To zero the shoulder of a robot, a fitter lines up a mark on the turret with one on the lower arm, about 100 mm from the shoulder's axis, and this piece carries the turret's mark across to the arm. It sits on a level pad, 28 × 16 mm, with two M3 threads 14 mm apart; from the line through them toward the arm, a reducer's rim lies between 10 and 30 mm, 2.5 mm below the pad's level, and the arm's own upright mark plate sweeps past at 34 mm. No load acts on it, the hall is dry and dusty, and 300 are needed a year.

This is a flat finger with a fine line on it. As the pad lies above the reducer's rim, the finger can run straight across and needs no bend.

It is laser-cut from 2 mm stainless sheet, 22 mm wide and 35 long. It reaches 30 mm from its screws, which leaves 4 mm to the moving plate: near enough to sight across, and clear of it. About 22 mm overhang the pad, and at 2 mm thick the piece carries its own weight without sagging.

The tick is 0.2 mm wide, 8 long and 0.3 deep, engraved near the tip. At 100 mm radius its width is worth 0.2 / 100 rad, or 0.11°. Stainless steel needs no paint, which would fill so fine a line. Two 3.4 mm holes take the screws, and the corners are rounded to 1 mm.

CAD program (CadQuery, mm):

```python
"""J2 pointer."""

import cadquery as cq

CLEAR = {3: 3.4, 4: 4.5, 5: 5.5, 6: 6.6, 8: 9, 10: 11, 12: 13.5}  # ISO 273 medium

SHEET = 2
MARK, MARK_HOLES, MARK_TICK = (22, 10), [(-7, 0), (7, 0)], (0.2, 8)  # size, holes and tick of the arm's mark plate; this piece shares all but the length
POINTER_REACH = 30  # from the line through the screws to the tip, over the reducer toward the arm (-y)

reach = POINTER_REACH

plate = (
    cq.Workplane("XY")
    .center(0, (MARK[1] / 2 - reach) / 2)
    .rect(MARK[0], MARK[1] / 2 + reach)
    .extrude(SHEET)
    .edges("|Z")
    .fillet(1)
)

holes = cq.Workplane("XY").pushPoints(MARK_HOLES).circle(CLEAR[3] / 2).extrude(SHEET)
tick = (
    cq.Workplane("XY", origin=(0, MARK[1] / 2 - reach, SHEET - 0.3))
    .rect(*MARK_TICK)
    .extrude(0.3)
)

result = plate.cut(holes).cut(tick)
```
